- Joins a syringe plunger to the two eye plates that turn a small arm's turntable. Datum: the plunger's axis, on the back of its thumb disc; x points down.
- The thumb disc is 15.5 mm across and 1.3 mm thick. On its other side stand crossed ribs, too thin to take a screw.
- Eye plates, 2.5 mm thick, stand square to this piece. The upper one's inner face is at x = -2.75, the lower one's at x = 6.9. Each has a tab 5 mm wide and 2.5 mm deep.
- The base's surface is at x = 13.9 and must not be touched.
- Load: 20 N push, 10 N pull.
- Water may drip on it. 5,000 a year.

The lower eye sits much further from the plunger's axis than the upper one, so the plate is lopsided: 5.25 mm up and 9.4 mm down. That leaves 4.5 mm above the base. It is laser-cut from 2.5 mm plywood and 14 mm wide.

A central screw has nothing to bite in. Two 2.2 mm holes, 8 mm apart across the plate, take M2 screws that pass through the thumb disc between its ribs. Their 4 mm heads clear the upper eye plate by 0.75 mm.

Each end has an open notch, 2.5 x 5.2 mm, for an eye plate's tab. The eyes therefore finish flush with the plate's ends.

The model, in CadQuery:

```python
"""Rod plate. The swivel's rod end reaches down along +x, to carry one eye plate under the turntable's lug."""

import cadquery as cq

T = 2.5  # basswood model plywood, sanded; set to each batch as measured (2.3 to 2.7), and every slot and stack follows
TAB_PLAY = 0.2  # along a tab
END_PLAY = 0.2  # between plates that turn on each other
LUG_PLAY = 0.5  # under the turntable's lug, where the heights of two stacks meet
SMALL_TAB = 5
THIN_NUT_H = 1.5
ROD_SCREW_HOLE = 2.2
ROD_SCREW_PITCH = 8
BASE_TOP = 2 * T
RINGS = 3
DISC_TOP = BASE_TOP + (RINGS + 1) * T
GAP = 25  # between the cheeks
CAGE_W = GAP - 2 * END_PLAY  # a cage is the spacer that its bolt's nut is run up against
ROD_PLATE_W = 14
EYE_GAP = 5.5
SWIVEL_AXIS_H = BASE_TOP + THIN_NUT_H + END_PLAY / 2 + CAGE_W / 2
LUG_DROP = SWIVEL_AXIS_H - (DISC_TOP - T - LUG_PLAY)  # swivel cylinder's axis to the eye plate under the lug

up, down = EYE_GAP / 2 + T, LUG_DROP + T
plate = (
    cq.Workplane("XY")
    .moveTo((down - up) / 2, 0)
    .rect(up + down, ROD_PLATE_W)
    .extrude(T)
    .pushPoints([(-up + T / 2, 0), (down - T / 2, 0)])
    .rect(T, SMALL_TAB + TAB_PLAY)
    .cutBlind(T)
    .pushPoints([(0, -ROD_SCREW_PITCH / 2), (0, ROD_SCREW_PITCH / 2)])
    .circle(ROD_SCREW_HOLE / 2)
    .cutBlind(T)
)

result = plate
```
